Jigs full of cartridges, up to 10 kg, stand on this plate while a screw lifts them to the filling needles. The jigs locate on four 6 mm pins at (±89, ±43.5), 4 mm proud, and need a flat top. From the centre of the underside, four 12 mm guide rods with M5 threads in their ends stand below at (±74, ±51.5). The lift screw ends in a steel hub, 36 mm across and 3 thick, with M3 screws on (±9.2, ±9.2); a screw head and washer stand 3 mm above the hub. When lowered, the plate rests on two posts at (±45, 0), with a turning nut 3 mm under it. A switch target, an M3 button head, hangs at (−3, 34) and may stand out 1.1 mm. Oil will drip on it. Output is 120 a year.

Nothing but the pins may rise above the top, so everything that holds the lift is sunk. The plate is 6061-T6, 215 × 163 × 11 mm, milled from both faces and anodised against oil.

With half the payload at the pins, 89 mm from the screw, it bends 49 × 89³ / (3 × 70 000 × 12 500) ≈ 0.013 mm, far below what a needle in a cartridge would notice.

Each rod sits in a seat 2 mm deep and 12.05 mm wide, which places it; a countersunk M5 from above pulls it in. The hub lies flush in a 3 mm recess, so it stays clear of the nut, and a further 4 mm pocket takes the screw head. The hub's threads are blind, so no oil gets in through them.

The pins are pressed into reamed through holes. The target's head is sunk 0.6 mm to set its height. The four edges are hollowed, up to 14 mm deep.

The part in CadQuery (millimetres):

```python
"""Fixture plate. Origin: 104 below the centre of its underside."""

import cadquery as cq

PITCH = {2.5: 0.45, 3: 0.5, 4: 0.7, 5: 0.8, 6: 1, 8: 1.25}
CLEARANCE = {3: 3.4, 4: 4.5, 5: 5.5, 6: 6.6}
LEAD_IN = 0.5
POINT = 0.3  # height of a 118 degree drill's point, in diameters
DOWEL_SEAT = 5.97


def four(a, b, centre=(0, 0)):
    return [(centre[0] + i * a, centre[1] + j * b) for i in (-1, 1) for j in (-1, 1)]


TABLE_W = 215
TABLE_D = 163
TABLE_R = 12
ROD_D = 12
ROD_SPIGOT = 2
RODS = four(74, 51.5)
FIXTURE_Z = 104
FIXTURE_T = 11
FIXTURE_PINS = four(89, 43.5)
LONG_HOLLOW, SHORT_HOLLOW = (77, 14), (34, 9)  # half chord and depth
HUB_D = 36
HUB_T = 3
HUB_SCREWS = four(9.2, 9.2)
LIFT_SENSOR = (-8, 34)
LIFT_FLAG, LIFT_FLAG_SUNK = (LIFT_SENSOR[0] + 5, LIFT_SENSOR[1]), 0.6  # a steel head for the inductive switch, 1 over its face


def turned(spots, z, outline):
    """Solids from a (radius, height) outline, standing at each spot at height z."""
    solid = cq.Workplane("XZ").polyline(outline).close().revolve(360, (0, 0, 0), (0, 1, 0)).val()
    return cq.Workplane(origin=(0, 0, z)).pushPoints(spots).eachpoint(lambda spot: solid.moved(spot))


def recess(spots, z, d, depth):
    return cq.Workplane(origin=(0, 0, z)).pushPoints(spots).circle(d / 2).extrude(depth)


def tap(spots, z, d, depth, deep):
    """A blind thread, with its core drilled to deep."""
    r, core = d / 2, d - PITCH[d]
    return turned(spots, z, [(0, 0), (r, 0), (r, depth), (core / 2, depth), (core / 2, deep), (0, deep + POINT * core)])


top = FIXTURE_Z + FIXTURE_T
plate = (
    cq.Workplane(origin=(0, 0, FIXTURE_Z))
    .rect(TABLE_W, TABLE_D)
    .extrude(FIXTURE_T)
    .edges("|Z")
    .fillet(TABLE_R)
)
for (chord, depth), edge, way in ((LONG_HOLLOW, TABLE_D / 2, (0, 1)), (SHORT_HOLLOW, TABLE_W / 2, (1, 0))):
    radius = (chord ** 2 + depth ** 2) / (2 * depth)
    reach = edge - depth + radius
    centres = [(s * way[0] * reach, s * way[1] * reach) for s in (-1, 1)]
    plate = plate.cut(recess(centres, FIXTURE_Z, 2 * radius, FIXTURE_T))

# countersinks for ISO 10642, and reamed H7 holes with a lead-in
plate = (
    plate.faces(">Z")
    .workplane(origin=(0, 0, top))
    .pushPoints(RODS)
    .cskHole(CLEARANCE[5], 2 * 1.12 * 5, 90)
    .faces(">Z")
    .workplane(origin=(0, 0, top))
    .pushPoints(FIXTURE_PINS)
    .cskHole(DOWEL_SEAT, DOWEL_SEAT + 2 * LEAD_IN, 90)
)

rod_r = (ROD_D + 0.05) / 2
rod_seat = [(0, 0), (rod_r + LEAD_IN, 0), (rod_r, LEAD_IN), (rod_r, ROD_SPIGOT), (0, ROD_SPIGOT)]
result = (
    plate.cut(turned(RODS, FIXTURE_Z, rod_seat))
    .cut(recess([(0, 0)], FIXTURE_Z, HUB_D + 0.2, HUB_T))
    .cut(recess([(0, 0)], FIXTURE_Z + HUB_T, 10, 4))  # for the head of the screw in the lift screw's end
    .cut(tap(HUB_SCREWS, FIXTURE_Z + HUB_T, 3, 5.8, 6.6))
    .cut(recess([LIFT_FLAG], FIXTURE_Z, 7, LIFT_FLAG_SUNK))
    .cut(tap([LIFT_FLAG], FIXTURE_Z, 3, 7.5, 7.5 + 2 * PITCH[3]))
)
```
